Steered beam that carries both front wheels of a wooden toy truck. Datum: steering axis at wheel-centre height; y sideways, z up.

- Steering column: 13.9 mm, comes down from above to z −10 and turns this part. A 3 x 20 mm beech pin crosses it fore and aft at z 0.
- Washer: 28 mm, lies on top at z 10 and carries the truck's body.
- Wheel pins: 9.9 mm shanks on the y axis, glued 18 mm deep.
- Wheels: middles at y ±53. With a wheel centred in its end play, its hub ends at y 32.3 and should have 0.3 mm to spare.
- Stops: chassis walls 12 mm from the steering axis, angled for 25° each way. This part should meet them flat.
- A fall puts 250 N upward on one wheel.
- 5,000 a year.

The hubs and the stops fix the outline: 64 mm long and 24 mm wide, with flat, parallel sides. Height is 20 mm, which leaves 5 mm of wood above and below each wheel pin.

I use beech with the grain along the beam. The column's bore is the weak place. It leaves 10 x 20 mm of wood there, and 250 N at 53 mm gives 13,250 / 667 = 20 MPa, about a fifth of beech's bending strength.

The bore is 14 mm, for 0.1 mm of glue play. A 3.1 mm hole runs right through at mid-height, where bending stress is lowest, so that the cross pin can carry the steering torque if the glue lets go.

The wheel-pin holes are 10 mm wide and 20 mm deep. The last 2 mm collects surplus glue, and 5 mm of wood remains before the column's bore.

The blank is sawn from strip and drilled in a jig. The lower edges have 1 mm chamfers.

The model, in CadQuery:

```python
"""Front axle."""

import cadquery as cq

EDGE = 1  # chamfer on edges that a hand meets
GLUE = 0.1  # play of a glued round seat: off a turned shank, or on the hole for a bought plain dowel
GLUE_ROOM = 1  # under the end of a glued dowel or shank
CROSS_D = 3
CROSS_HOLE = CROSS_D + GLUE
AXLE, AXLE_L = 20, 64
FRONT_AXLE_W = 24
PIVOT_D = 14
PIN_D, PIN_DEPTH = 10, 18  # glued in against a shim that sets the end play
PIN_HOLE = PIN_DEPTH + 2 * GLUE_ROOM

axle = (
    cq.Workplane("XY")
    .box(FRONT_AXLE_W, AXLE_L, AXLE)
    .faces("<Z")
    .edges()
    .chamfer(EDGE)
    .faces(">Z")
    .workplane(origin=(0, 0, 0))
    .hole(PIVOT_D)
)

# Blind holes are drawn without the drill's point
for end in ("<Y", ">Y"):
    axle = axle.faces(end).workplane(origin=(0, 0, 0)).hole(PIN_D, PIN_HOLE)

axle = axle.faces(">X").workplane(origin=(0, 0, 0)).hole(CROSS_HOLE)

result = axle
```
